- Bumper for one corner of a 17.4 g indoor quadcopter; user-removable by hand.
- Datum: motor axis, floor z = 0, x outward along the arm; mm.
- Propeller disc: radius 18, blades above z = 20.9. A flat wall at 45° to x must meet the guard before the disc.
- Socket in the arm's collar: a slot curved about the axis, inner radius 3.88, 1.34 thick, 4.5 wide at its mouth (z = 14.8), narrowing downward at 0.6° a face, ending at z = 10. A catch edge faces down at z = 11 in its inner wall, in a notch 1.6 wide.
- Above the mouth: a ring of radius 3.9 to z = 17.4, and two cheeks out to radius 4.7 that flare 23° each side from x = −1.63.
- Aim: 10 N finger press any way; falls from 0.75 m.
- Two-part moulds, no slides. 800,000 a year.

The socket decides the strength, since the tenon can be no thicker than 1.3 mm. With polypropylene it would yield at about half the load, so I choose nylon, PA6, injection moulded.

An open wedge-shaped bow, bar 1.6 × 2 mm, reaches about 23 mm from the axis and stands 2 mm beyond the disc towards a flat wall. It droops 5°, away from the blades, and the mould parts along its middle plane.

The tenon is 4.4 mm wide and tapered like the slot, which clears it by 0.02 mm at each curved face and 0.05 mm at each side. Its shoulder stops it before it can wedge, so it may rattle slightly. Two slits free a 1.2 mm pawl in its middle, whose 0.35 mm barb snaps under the catch edge; the rails on either side carry the load. A shallow ramp on the barb lets a firm pull release it.

The root bears on the ring against inward knocks. Up or down, the tenon's full section yields at 60 × 1.24 mm³ / 18.4 mm = 4 N. At the top of the slits the rails are 2.4 mm wide together, or 0.68 mm³, under about 0.8 of the moment, and yield at 60 × 0.68 / (0.8 × 18.4) = 2.8 N: the 10 N press is missed. The bow's two bars, 2.0 mm³ together, yield at 60 × 2.0 / 17.3 = 7 N, so they miss it too.

No tenon that fits this socket bears 10 N. The cure is to change the guard, the collar and the lower shell's latch strap together, before any of them is made, and I put that choice to the lead engineer. The tenon must grow outward to 2.6 mm thick, for 60 × 2.7 / (0.8 × 17.7) = 11 N, with the root solid out to radius 6.9 to cover it, and the bow to 2.5 mm deep, for 60 × 3.1 / 16 = 12 N.

The collar must grow too. Its slot, widened from 1.34 to 2.64 mm, will reach radius 6.52, past the collar's present outer face at 6.1, and the wall outside the slot must bear 10 × 17.7 / 4.6 = 38 N from the tenon. With the face at radius 8 this wall is 1.4 mm thick. If its top 2 mm, or 0.65 mm³, carry the load across the 4.5 mm slot, they see 38 × 4.5 / (8 × 0.65) = 33 MPa, and ABS yields at about 40. The lower shell's latch strap, 0.1 mm outside the face, must move out 1.9 mm with it. The bow's underside must rise 0.2 mm so that its droop clears the wider collar; the rest of its depth goes upward, and the cut for the ring must rise with its top. The model below fits the present socket and has none of these changes: its tenon is 1.3 mm thick and its bow 2 mm deep, and it misses the press. Falls must be tested.

The model, in CadQuery:

```python
"""Guard."""

from math import atan2, cos, radians, sin, sqrt, tan
import cadquery as cq

ROTOR_XY = 19
SEAM_Z = 10
DRAFT = 1
SHOULDER_Z = 14.8
RING_R = 3.9
RING_TOP = 17.4
GUARD_REACH, GUARD_NOSE_R, GUARD_CORNER_R = 23, 17, 3.4
GUARD_APEX, GUARD_FLARE = -1.5, 23
GUARD_BAR, GUARD_DEEP, GUARD_DRAFT, GUARD_EDGE_R = 1.6, 2, 5, 0.25
GUARD_TOP, GUARD_DROOP = 17, 5
ROOT_IN_R, ROOT_OUT_R = RING_R + 0.02, 5.6
TENON_W, TENON_T, TENON_Z, TENON_DRAFT = 4.4, 1.3, SEAM_Z + 0.2, 0.6  # its slot has the same taper
SLOT_R = RING_R
SLOT_LEAD = 0.2
PAWL_W, PAWL_ROOT_T, PAWL_TIP_T, PAWL_TOP, SLIT_W = 1.2, 0.75, 0.6, 13.8, 0.4  # the spring between the tenon's two rails
BARB, CATCH_Z, CATCH_PLAY, CATCH_RAMP = 0.35, 11, 0.04, 12  # it goes in with about 3 N and pulls off with about 4 N


def lean(height, angle=DRAFT):
    return height * tan(radians(angle))


def drooped(flat):
    """Tilts a body from the XY plane into the plane of the guard."""
    return (
        flat.translate((-ROOT_IN_R, 0, 0))
        .rotate((0, 0, 0), (0, 1, 0), GUARD_DROOP)
        .translate((ROOT_IN_R, 0, GUARD_TOP - GUARD_DEEP / 2))
    )


def turned(*outline):
    """A ring or disc about Z from its outline (radius, z)."""
    return cq.Workplane("XZ").polyline(outline).close().revolve(360, (0, 0, 0), (0, 1, 0))


def drafted(width, z, draft):
    """A band seen along X: it has its width at height z, and narrows upward by the draft."""
    low, high = (width / 2 - lean(level - z, draft) for level in (0, RING_TOP))
    return cq.Workplane("YZ").polyline([(-low, 0), (low, 0), (high, RING_TOP), (-high, RING_TOP)]).close()


def strip(ring, width, z=0, draft=0):
    """The part of a ring that lies toward +X, within a width."""
    return ring.intersect(drafted(width, z, draft).extrude(ROTOR_XY))


def side_point(inset, centre, radius):
    """Where the side of the wedge, moved in by the inset, meets a circle about (centre, 0)."""
    flare = radians(GUARD_FLARE)
    apex = GUARD_APEX + inset / sin(flare)
    offset = apex - centre
    along = sqrt(radius**2 - (offset * sin(flare)) ** 2) - offset * cos(flare)
    return apex + along * cos(flare), along * sin(flare)


def guard_plan(inset, root_r):
    """The rounded wedge of a guard, seen from above, outside a root radius."""
    nose_x = GUARD_REACH - GUARD_NOSE_R
    x, y = side_point(GUARD_CORNER_R, nose_x, GUARD_NOSE_R - GUARD_CORNER_R)
    first, last = radians(GUARD_FLARE + 90), atan2(y, x - nose_x)
    corner_r = GUARD_CORNER_R - inset
    side, middle, nose = (
        (x + corner_r * cos(angle), y + corner_r * sin(angle)) for angle in (first, (first + last) / 2, last)
    )
    root = side_point(inset, 0, root_r)
    return (
        cq.Workplane("XY")
        .moveTo(root[0], -root[1])
        .lineTo(side[0], -side[1])
        .threePointArc((middle[0], -middle[1]), (nose[0], -nose[1]))
        .threePointArc((GUARD_REACH - inset, 0), nose)
        .threePointArc(middle, side)
        .lineTo(*root)
        .threePointArc((root_r, 0), (root[0], -root[1]))
        .close()
    )


def tenon(bottom, top, play=0, side_play=0):
    """A guard's tenon, curved about the motor; with play, the collar's slot for it. Its outer face flares into the shoulder."""
    inner, outer, ease = SLOT_R - play, SLOT_R + TENON_T + play, lean(SHOULDER_Z - bottom, TENON_DRAFT)
    return strip(turned((inner + ease, bottom), (outer - ease, bottom), (outer, SHOULDER_Z - SLOT_LEAD), (outer + SLOT_LEAD, SHOULDER_Z), (outer + SLOT_LEAD, top),
                        (inner - lean(top - SHOULDER_Z, TENON_DRAFT), top)), TENON_W + 2 * side_play, SHOULDER_Z, -TENON_DRAFT)


def barb_relief():
    """The strip over a guard's barb, kept clear so that the mould can reach down to it; its floor is the ramp by which the guard pulls off."""
    face, edge, root = SLOT_R + lean(SHOULDER_Z - CATCH_Z, TENON_DRAFT) + 0.01, SLOT_R - BARB - 0.2, CATCH_Z - CATCH_PLAY
    return strip(turned((edge, root - lean(face - edge, CATCH_RAMP)), (face, root), (face + lean(RING_TOP - root, TENON_DRAFT), RING_TOP), (edge - 0.6, RING_TOP)),
                 PAWL_W + SLIT_W + 0.1, CATCH_Z, -DRAFT)


# The bar of the guard, about an opening that widens toward both faces
half, widening = GUARD_DEEP / 2, lean(GUARD_DEEP / 2, GUARD_DRAFT)
guard = guard_plan(0, 2).extrude(half, both=True, taper=GUARD_DRAFT)
for level in (half, -half):
    narrow = guard_plan(GUARD_BAR, ROOT_OUT_R).val()
    wide = guard_plan(GUARD_BAR - widening, ROOT_OUT_R - widening).val().moved(cq.Location((0, 0, level)))
    guard = guard.cut(cq.Workplane(obj=cq.Solid.makeLoft([narrow, wide], True)))
guard = guard.faces("|Z").edges().filter(lambda edge: edge.Center().x > ROOT_IN_R).fillet(GUARD_EDGE_R)
guard = drooped(guard)

# The root bears on the ring
waist, eased = GUARD_TOP - GUARD_DEEP / 2, ROOT_IN_R + lean(GUARD_DEEP / 2, GUARD_DRAFT)
guard = guard.cut(turned((0, SHOULDER_Z), (eased, SHOULDER_Z), (ROOT_IN_R, waist), (eased, GUARD_TOP - 0.2), (eased + 0.45, RING_TOP), (0, RING_TOP)))

# Shoulder, and a tenon of full thickness down to its chamfered tip
seat, inner, outer = SHOULDER_Z + 0.7, SLOT_R + lean(SHOULDER_Z - TENON_Z, TENON_DRAFT), SLOT_R + TENON_T
guard = guard.union(strip(turned((SLOT_R + 0.3, SHOULDER_Z), (ROOT_OUT_R - 0.1, SHOULDER_Z), (ROOT_OUT_R - 0.1, seat), (SLOT_R + 0.3, seat)), TENON_W + 0.2))
post = (
    tenon(TENON_Z, GUARD_TOP)
    .cut(drooped(cq.Workplane("XY").box(60, 60, 10, centered=(True, True, False))))
    .faces("<Z")
    .edges()
    .chamfer(SLOT_LEAD)
)
guard = guard.union(post)

# Barb, on a pawl that is freed by two slits and thinned from behind
guard = guard.union(strip(turned((inner - BARB, CATCH_Z - 0.3), (inner + 0.05, TENON_Z), (inner + 0.3, TENON_Z), (inner + 0.3, CATCH_Z + 0.1), (inner - BARB, CATCH_Z + 0.1)), PAWL_W + SLIT_W))
slit_foot = SLIT_W / 2 + lean(PAWL_TOP - SEAM_Z, TENON_DRAFT)
slit = (
    cq.Workplane("YZ")
    .polyline([(-slit_foot, SEAM_Z), (slit_foot, SEAM_Z), (SLIT_W / 2, PAWL_TOP), (-SLIT_W / 2, PAWL_TOP)])
    .close()
    .extrude(ROOT_OUT_R)
    .edges("|X and >Z")
    .fillet(0.15)
)
for side in (-1, 1):
    guard = guard.cut(slit.translate((0, side * (PAWL_W + SLIT_W) / 2, 0)))
guard = guard.cut(strip(turned((inner + PAWL_TIP_T, SEAM_Z), (ROOT_OUT_R, SEAM_Z), (ROOT_OUT_R, PAWL_TOP), (outer, PAWL_TOP), (inner + PAWL_ROOT_T, PAWL_TOP - 0.2)), PAWL_W + SLIT_W))
guard = guard.cut(barb_relief())

result = guard
```
